A steel channel is bolted down over an oil-filled battery case. At depth the case shrinks by 2 mm, and it must not come loose. Four of these parts sit between channels and case.

- Channel, opening downward: 36 mm inside width, 38.5 mm from the inside of its web to the face of its lips. The opening is 22 mm wide, and the lips turn back inward by 7.5 mm.
- Case: the lips come to rest on its top. Under each part is a recess 2 mm deep, 30 mm wide along the channel and 370 mm long across it.
- Push wanted: about 500 N from each part on deck, and still more than 200 N after the case has shrunk.
- The part should stay in its channel when that is lifted off.
- Sea water near 0 °C, some oil. Eight a year.

A hard packer would lose its grip as soon as the case shrank, so this has to be a spring with several millimetres of travel. A block of nitrile rubber does that, stands oil and has nothing to corrode.

From the web to the floor of the recess is 40.5 mm. I make the pad 46.5 mm high, so bolting down squeezes it by 6 mm. After the case has shrunk by 2 mm, 4 mm are left, or about two thirds of the push. 500 N on the 20 × 25 mm stem is 1 MPa at 13% squeeze; the rubber's hardness is to be settled by test.

The pad is a T. Its head, 33 mm wide and 30.5 mm high, fills the channel behind the lips and can't drop through. With 1.5 mm of play on each side, the shape alone doesn't stop it from sliding along the channel and out at an open end, so the head is glued to the web, over the recess. I choose a nitrile contact adhesive, which stands oil as the pad does, on roughened and degreased faces. Once it's touch-dry, the pad slides in from the channel's end with a slip of baking paper between the faces, which is then pulled out. With the channel lifted off, the glue carries only the pad's own weight, about 40 g. The 20 mm stem passes the 22 mm opening. At 25 mm thick it stands in the 30 mm recess with room to bulge.

The outline is the same all through, so it's cut by water jet from 25 mm sheet. A laser would char rubber this thick.

The part in FreeCAD (millimetres):

```python
"""Hold-down pad."""

import FreeCAD as App
import Part
from FreeCAD import Vector

STRUT = 41
STRUT_T = 2.5
STRUT_RETURN = 7.5
PAD_T = 25
PAD_HEAD = 33
PAD_STEM = 20
PAD_SQUEEZE = 6
HOOD_RECESS_DEPTH = 2


def make_hold_down_pad():
    """Its head is glued to the inside of a channel's web, which is y = 0, and its stem stands out between the lips."""
    head_depth = STRUT - STRUT_T - STRUT_RETURN - 0.5
    stem_depth = STRUT - STRUT_T + HOOD_RECESS_DEPTH + PAD_SQUEEZE
    head = Part.makeBox(PAD_HEAD, head_depth, PAD_T, Vector(-PAD_HEAD / 2, -head_depth, 0))
    stem = Part.makeBox(PAD_STEM, stem_depth, PAD_T, Vector(-PAD_STEM / 2, -stem_depth, 0))
    return head.fuse(stem).removeSplitter()


result = make_hold_down_pad()
Part.show(result)
```
